A bought pilot valve has to be mounted on the end of an air cylinder and feed both sides of its piston. This part holds it and leads the air. Positions are from the cylinder's axis and the cover's flat outer face.

- Pilot: 60 mm high (from -40 to +20 mm) and 23 mm wide. Its mounting face is 32 mm from the axis. Two G1/8 outlets lie at heights 0 and -20 mm, 17.5 mm above the cover.
- Two hollow screws clamp the pilot and carry its air: 9.73 mm thread, 24 mm long, air holes 8 mm under the head. They need 8 mm of thread in the pilot. Heads are hexagons, 14 mm across flats and 3.5 mm high.
- Cover: air passages 24 mm from the axis, at heights 0 and -20 mm. Two M4 screws at ±10 mm come through it from the pressure side and reach 10.8 mm in. The passage at height 0 is a loose tube: its 10 mm head lies in the cover, 0.05 mm below the face, and this part must keep it in.
- Switch box: its side is 9.5 mm from the axis.
- Seals: O-rings 10 x 1.5 at the hollow screws, 5 x 1.5 at the cover.
- Air: 5 bar through a 4 mm pilot orifice.
- 500 a year.

The air only has to turn one corner, so a milled aluminium block with straight drillings is enough, and no hole needs a plug.

The hollow screws are 24 mm long and need 8 mm in the pilot, which makes the block 16 mm thick. Their air holes then lie at its middle, 24 mm from the axis, directly above the cover's passages. Two 10 mm bores take the screws. A 4 mm hole, matching the pilot's orifice, rises from the cover into each. The screw heads clear the switch box by 3 mm.

The block is 29 mm tall, level with the pilot's outer side, and holds the pilot 6 mm off the cover. Its foot is 18 mm wide.

Every mouth has a recess for a face O-ring: 1.2 mm deep at the hollow screws and 1.15 mm at the cover, which squeezes the 1.5 mm cord by 20 and 23%. At height 0 the O-ring bears on the tube's head, 0.05 mm lower, so there the squeeze is 20%. That recess is 8 mm wide, and the face round it keeps the 10 mm head in. The M4 holes get one too, because their screws come from the pressure side. Those threads are 12 mm deep, and their holes stop more than 4 mm from the cross bores.

The model, in CadQuery:

```python
"""Adapter. Leads the pilot's two G1/8 outlets to the cover; every mouth has a recess for a face O-ring.

The origin is where the cylinder's axis meets the cover's outer face. Z points away from the cover,
heights run along Y, and the values named _Y are places along X.
"""

import cadquery as cq

AIR_D = 4
ADAPTER_FOOT_Y, ADAPTER_IN_Y, ADAPTER_OUT_Y, ADAPTER_L, ADAPTER_FOOT = -14, -16, -32, 29, 6.5
PILOT_LOW = -40
PILOT_HIGH = 20
PILOT_T = 23
OUTLETS = (0, -20)
AIR_Y = -24
ADAPTER_SCREWS = (10, -10)
ADAPTER_THREAD = 12
CROSS_BORE = 10
FOOT_SEAL_D = 8
FOOT_SEAL = 1.15
BANJO_SEAL_D = 13.2
BANJO_SEAL = 1.2
PILOT_AT = ADAPTER_L - PILOT_T / 2


def tapped(body, d, pitch, depth, places):
    """Blind threads along Z, with the core hole one and a half pitches deeper."""
    return (
        body.pushPoints(places).circle(d / 2).cutBlind(depth)
        .pushPoints(places).circle((d - pitch) / 2).cutBlind(depth + 1.5 * pitch)
    )


crossings = [(h, PILOT_AT) for h in OUTLETS]
outer_face = cq.Workplane("YZ", origin=(ADAPTER_OUT_Y, 0, 0))
inner_face = cq.Workplane("YZ", origin=(ADAPTER_IN_Y, 0, 0))

adapter = (
    cq.Workplane("XZ", origin=(0, PILOT_HIGH, 0))
    .polyline([
        (ADAPTER_OUT_Y, 0),
        (ADAPTER_FOOT_Y, 0),
        (ADAPTER_FOOT_Y, ADAPTER_FOOT),
        (ADAPTER_IN_Y, ADAPTER_FOOT),
        (ADAPTER_IN_Y, ADAPTER_L),
        (ADAPTER_OUT_Y, ADAPTER_L),
    ])
    .close()
    .extrude(PILOT_HIGH - PILOT_LOW)
    .copyWorkplane(outer_face)
    .pushPoints(crossings).circle(CROSS_BORE / 2).cutBlind(ADAPTER_IN_Y - ADAPTER_OUT_Y)
    .pushPoints(crossings).circle(BANJO_SEAL_D / 2).cutBlind(BANJO_SEAL)
    .copyWorkplane(inner_face)
    .pushPoints(crossings).circle(BANJO_SEAL_D / 2).cutBlind(-BANJO_SEAL)
    .copyWorkplane(cq.Workplane("XY"))
    .pushPoints([(AIR_Y, h) for h in OUTLETS]).circle(AIR_D / 2).cutBlind(PILOT_AT)
    .pushPoints([(AIR_Y, h) for h in OUTLETS + ADAPTER_SCREWS]).circle(FOOT_SEAL_D / 2).cutBlind(FOOT_SEAL)
)
adapter = tapped(adapter, 4, 0.7, ADAPTER_THREAD, [(AIR_Y, h) for h in ADAPTER_SCREWS])

result = adapter
```
